Holds one hip pivot of a leg-exercise machine on its steel base frame.

- Datum: the sleeve's open mouth, on its axis; x runs inward.
- A pivot fork enters the mouth with a round spigot, 21.8 mm in diameter and 30 mm long. Two 4 mm cross pins, vertical, hold it at x = 9 and 21.
- The pivot itself is at x = −16.
- A flat steel ledge supports the sleeve from below, from x = 69 to 131. It lies 12.5 mm under the axis.
- A 25 mm frame tube runs parallel, 26 mm aside and 9 mm higher. The sleeve becomes one with ledge and tube.
- The far end takes a standard plug for 25 mm tube.
- Load at the pivot: 340 N pulling the fork out, and about 100 N downward.
- Indoors, wiped down. 400 a year.

The spigot, the plug and the height of the ledge all point to one stock tube: 25 × 1.5 mm. Its 22 mm bore gives the 21.8 mm spigot 0.2 mm of play, and the pins take that up.

I saw it to 133 mm, so that it covers the whole ledge and leaves a long weld. Mild steel S235 suits the frame it is welded to.

Two 4 mm holes go through both walls at 9 and 21 mm, drilled in a jig. They carry the pull: 340 N over four bearing spots of 4 × 1.5 mm is 14 MPa.

Bending is mild too. 100 N acts 85 mm ahead of the ledge, which is 8.5 N m over 0.61 cm³, or 14 MPa. The gap to the parallel tube is 2.5 mm, small enough for a short plate to bridge.

CAD program (CadQuery, mm):

```python
"""Hip sleeve."""

import cadquery as cq

DRIVE_PIN_D = 4
BASE_D = 25
BASE_WALL = 1.5
SLEEVE_LENGTH = 133
FORK_PINS = (9, 21)  # from the sleeve's mouth


def round_tube(d, wall, length):
    return cq.Workplane("YZ").circle(d / 2).circle(d / 2 - wall).extrude(length)


# for the fork's pins
pin_holes = (
    cq.Workplane("XY")
    .pushPoints([(x, 0) for x in FORK_PINS])
    .circle(DRIVE_PIN_D / 2)
    .extrude(BASE_D, both=True)
)

sleeve = round_tube(BASE_D, BASE_WALL, SLEEVE_LENGTH).cut(pin_holes)

result = sleeve
```
